The front of a robot's elbow gear case needs a closure that also carries the forearm spindle's front bearing. Take the spindle axis and the case's front face as datum: the face's outline reaches 100 mm to one side, 166 mm to the other, 102 mm up and 108 mm down; the angular-contact bearing (90 × 115 × 13) has the inner side of its outer ring 16 mm behind the face, a shaft seal (100 × 115 × 9) stands in front of it, and the turning forearm sweeps past 15 mm in front of the face. Under the case, the flat top of the pinion housing lies 108 mm below the axis and reaches 6 mm in front of the face. The bearing brings up to 7 kN radially, warm oil stands behind, a 3.175 mm gauge blade must find the zero position 75 mm above the axis, and the yearly need is 2,000.

The closure must place a bearing accurately and stay under 15 mm in front. A356 in a gravity die suits this flat shape with one boss, milled on both sides.

The plate is 9 mm thick and its nose stands 13 mm proud, 2 mm clear of the forearm. Its lower edge stays as cast, and such an edge can stray by 0.5 mm. Drawn down to the level of the pinion housing's top, it would clear that housing by only 0.08 mm, and could keep it off its seat. So the edge lies 1 mm higher, 107 mm below the axis, and even a stray one stays over 0.5 mm clear. Bearing and seal share one 114.95 mm bore, cut in one pass down to the shoulder. The tight fit keeps the outer ring held when the aluminium warms. Behind the plate the bore's boss is 136 mm in diameter, which leaves 10.5 mm of wall.

As-cast A356 yields at 90 MPa, so each of the thirteen M6 screws is held to about 4 kN under its bare head. Friction gives 13 × 4 × 0.15 = 7.8 kN, just above the load, and two dowels fix the position. The second dowel enters a level slot, within 5° of the line to the first, so they need no fitting. The nose has the gauge notch.

The part in build123d (millimetres):

```python
"""Gear cover.

X points forward, out of the case, and Z up. The spindle axis lies along X at Y = 0, Z = 250, and the case's front face at X = 192.
"""

from functools import cache
from math import ceil, radians, tan
from typing import NamedTuple
from build123d import *

ELBOW_OFFSET = 250
X, Y, Z = Vector(1, 0, 0), Vector(0, 1, 0), Vector(0, 0, 1)
DRAFT, STOCK = 1.5, 3
PLAY = 0.04
LEAD_IN = 0.5
PITCH = {3: 0.5, 4: 0.7, 5: 0.8, 6: 1, 8: 1.25, 10: 1.5, 12: 1.75, 16: 2, 20: 1.5}
TAP_DRILL = {3: 2.5, 4: 3.3, 5: 4.2, 6: 5, 8: 6.8, 10: 8.5, 12: 10.2, 20: 18.5}
CLEARANCE = {3: 3.4, 4: 4.5, 5: 5.5, 6: 6.6, 8: 9, 10: 11, 12: 13.5, 16: 18}
COUNTERBORE = {3: 6.5, 4: 8, 5: 10, 6: 11, 8: 15, 10: 18, 12: 20}
HARD_WASHERS = {5: (10, 1), 6: (14, 2), 8: (18, 2), 10: (21.5, 2)}  # outside, thickness; captive, where the screws of a main joint bear on aluminium
NOTCH = 3.175  # a gauge blade lies in the two notches of a joint when it stands at zero


class Cut(NamedTuple):
    """Like machined features: drill, tap, ream, spot (flat-bottomed), pocket, seat (a fit), bore (a fit without chamfer), groove, slot or face.

    d of a slot is (width, height), and that of a face may be.
    """
    kind: str
    spots: list
    out: Vector
    d: float
    depth: float

    def at(self, place):
        return self._replace(spots=[point(place, p) for p in self.spots], out=direction(place, self.out))


class Dowel(NamedTuple):
    """A pin, two diameters long, across a joint's face; out points from the piece that it is pressed into. Here it points into the case, which holds both pins, so that the cover's holes are cut from the front.

    slot: the line to the joint's pilot or first pin. The other piece takes the pin in a slot along Y or Z, whichever is nearer this line, so that their distance is free.
    """
    spot: Vector
    out: Vector
    d: int
    slot: Vector = None

    def at(self, place):
        return self._replace(spot=point(place, self.spot), out=direction(place, self.out), slot=self.slot and direction(place, self.slot))

    def tight(self):
        return Cut("ream", [self.spot], self.out, self.d, self.d + 1.5)

    def sliding(self, depth=None):
        hole = Cut("ream", [self.spot], -self.out, self.d, depth or self.d)
        if self.slot is None:
            return hole
        along = abs(direction(seat(self.spot, hole.out), X).dot(self.slot)) > 0.5
        return hole._replace(kind="slot", d=(self.d + 1, self.d + PLAY / 2)[::1 if along else -1])


class Bolts(NamedTuple):
    """A set of cap screws. spots lie in the joint's face; grip is what they clamp; sunk is the depth of the counterbore."""
    spots: list
    out: Vector
    d: int
    length: int
    grip: float
    sunk: float = 0
    washers: bool = False

    def at(self, place):
        return self._replace(spots=[point(place, p) for p in self.spots], out=direction(place, self.out))

    def heads(self, above=0):
        return [p + self.out * (self.grip + above) for p in self.spots]

    def through(self):
        room = HARD_WASHERS[self.d][0] + 0.5 if self.washers else COUNTERBORE[self.d]
        counterbores = [Cut("spot", self.heads(self.sunk), self.out, room, self.sunk)] if self.sunk else []
        return counterbores + [Cut("drill", self.heads(), self.out, CLEARANCE[self.d], self.grip + 0.5)]

    def nutted(self, wall):
        """The same screws where they come out of a wall behind the joint, and take nuts."""
        return self._replace(spots=[p - self.out * wall for p in self.spots], grip=wall)

    def tapped(self, wall=0):
        """wall: the thread runs right through a wall so thick."""
        return [Cut("tap", self.spots, self.out, self.d, ceil(max(self.length - self.grip, wall) + 2 * PITCH[self.d]))]


def point(place, p):
    return (place * Pos(Vector(p))).position


def direction(place, way):
    return Vector([round(v, 9) for v in point(place, way) - place.position])


def across(axis, at):
    """The sketch plane across an axis. Its coordinates are (Y, Z) across X, (X, Z) across Y and (X, Y) across Z."""
    return Plane.YZ.offset(at) if axis.X else Plane.XZ.offset(-at) if axis.Y else Plane.XY.offset(at)


def spots(axis, at, pairs):
    return [across(axis, at).from_local_coords(p) for p in pairs]


def oblong(u0, u1, v0, v1):
    return [(u0, v0), (u1, v0), (u1, v1), (u0, v1)]


def seat(origin, out, x=None):
    """The place of a piece whose own Z points along out."""
    return Plane(origin=Vector(origin), x_dir=x or (Y if abs(out.X) > 0.9 else X), z_dir=out).location


def faced(out, at, centre, size, stock=12):
    """A machined face at a coordinate, cleared over a circle or a rectangle."""
    return Cut("face", [spots(out, at, [centre])[0] + out * stock], out, size, stock)


def sunk(kind, out, mouth, floor, d, *centres):
    """Round features between two coordinates."""
    return Cut(kind, spots(out, mouth, centres or [(0, 0)]), out, d, abs(mouth - floor))


def dowel_pair(out, at, centres, d=6):
    """Two dowels of one joint; the second lies in a slot along Y or Z, whichever is nearer the line to the first."""
    first, second = spots(out, at, centres)
    return [Dowel(first, out, d), Dowel(second, out, d, (first - second).normalized())]


def outline(axis, at, corners, r=0):
    """A sketch of straight sides; real corners are rounded by r, and the slight ridges of a parting line are not."""
    with BuildSketch() as flat:
        Polygon(*corners, align=None)
        if r:
            ways = [(Vector(b) - Vector(a)).normalized() for a, b in zip(corners[-1:] + corners, corners + corners[:1])]
            sharp = [Vector(c) for c, a, b in zip(corners, ways, ways[1:]) if a.get_angle(b) > 12]
            fillet([v for v in flat.vertices() if any((Vector(v) - c).length < 0.01 for c in sharp)], r)
    face = flat.sketch.face()
    return across(axis, at) * (face if face.normal_at().Z > 0 else -face)


def spun(half, place=Location(), mode=Mode.ADD):
    """A body of revolution from the corners (radius, height) of its half section."""
    revolve(place * outline(Y, 0, half), Axis(place.position, direction(place, Z)), mode=mode)


def drafted(axis, parting, ends, corners, r, edge=0):
    """A cast block that tapers from the parting to each of its ends, where its edges are rounded."""
    with BuildPart() as block:
        face = outline(axis, parting, corners, r)
        for end in ends:
            way = axis * (1 if end > parting else -1)
            extrude(face if face.normal_at().dot(way) > 0 else -face, amount=abs(end - parting), taper=DRAFT)
        if edge:
            fillet([e for e in block.edges() if any(all(abs(Vector(v).dot(axis) - end) < 0.01 for v in e.vertices()) for end in ends)], edge)
    return block.part


def cutter(cut):
    """What one tool takes away, below its own z = 0."""
    with BuildPart() as tool:
        if cut.kind == "slot":
            with BuildSketch():
                SlotOverall(max(cut.d), min(cut.d), rotation=90 * (cut.d[1] > cut.d[0]))
            extrude(amount=-cut.depth)
        elif isinstance(cut.d, tuple):
            Box(*cut.d, cut.depth, align=(Align.CENTER, Align.CENTER, Align.MAX))
        else:
            r, z = cut.d / 2, -cut.depth
            wall = [(r + LEAD_IN, 0), (r, -LEAD_IN), (r, z)] if cut.kind == "seat" else [(r, 0), (r, z)]
            if cut.kind in ("tap", "ream"):
                r, deeper = (TAP_DRILL[cut.d] / 2, 2 * PITCH[cut.d]) if cut.kind == "tap" else (r - 0.1, 1)
                wall += [(r, z), (r, z - deeper)]
                z -= deeper
            spun([(0, 0), *wall, (0, z - r * tan(radians(20)) * (cut.kind in ("drill", "tap", "ream")))])
    return tool.part


def machine(cuts):
    tools = [cutter(cut).solid() for cut in cuts]
    add([seat(p, cut.out) * tool for cut, tool in zip(cuts, tools) for p in cut.spots], mode=Mode.SUBTRACT)


ELBOW_PARTING = -40
CASE_FRONT = 192
CASE_FLOOR = 142
J4 = (0, ELBOW_OFFSET)
CASE_OUTLINE = [(-100, 210), (ELBOW_PARTING, 135), (128, 139.5), (166, 194), (166, 266), (42, 350), (ELBOW_PARTING, 352.5), (-100, 290)]
GEAR_COVER_BOLTS = Bolts(spots(X, CASE_FRONT, [(-91, 213), (-91, 287), (-64, 315), (-34, 343), (36, 341), (78, 315), (118, 288), (157, 261), (157, 197), (124, 152), (70, 151), (0, 151), (-52, 164)]), X, 6, 16, 5, 10)
GEAR_COVER_DOWELS = [(-91, 250), (157, 229)]
FRONT_SHOULDER = 176
SHOULDER_BORE = 108
SPINDLE_BEARING_SEAT = 115 - 0.05
COVER_BOSS, COVER_NOSE = 171, 205
GEAR_COVER_CUTS = [
    faced(X, COVER_NOSE, J4, 170), *GEAR_COVER_BOLTS.through(), sunk("seat", X, COVER_NOSE, FRONT_SHOULDER, SPINDLE_BEARING_SEAT, J4),
    *[dowel.sliding(14) for dowel in dowel_pair(-X, CASE_FRONT + 10, GEAR_COVER_DOWELS)], sunk("slot", X, COVER_NOSE, COVER_NOSE - 3, (NOTCH, 22), (0, ELBOW_OFFSET + 75)),
    faced(-X, COVER_BOSS, J4, 150), sunk("pocket", -X, COVER_BOSS, FRONT_SHOULDER + 1, SHOULDER_BORE, J4),
]
GEAR_COVER_SPIGOT = (-X, CASE_FRONT, J4, 136)


@cache
def gear_cover_body():
    parting = CASE_FRONT - STOCK
    with BuildPart() as body:
        add(drafted(X, parting, [201], [(y - 6 * (z < 137), max(z, CASE_FLOOR + 1)) for y, z in CASE_OUTLINE], 12, 2))  # the cast lower edge stays clear of the pinion housing
        spun([(0, COVER_BOSS - 2), (70, COVER_BOSS - 2), (71, parting), (86, parting + 1), (86, 200), (72, COVER_NOSE + 2), (0, COVER_NOSE + 2)], seat((0, *J4), X))
        spun([(0, 160), (51, 160), (49, parting), (51, 215), (0, 215)], seat((0, *J4), X), Mode.SUBTRACT)
    return body.part


blank = gear_cover_body()
cuts = GEAR_COVER_CUTS
spigot = GEAR_COVER_SPIGOT

with BuildPart() as part:
    add(blank)
    if spigot:
        out, at, centre, d = spigot
        spun(oblong(d / 2, 300, 0, 30), seat(spots(out, at, [centre])[0], out), Mode.SUBTRACT)
    machine(cuts)

result = part.part
```
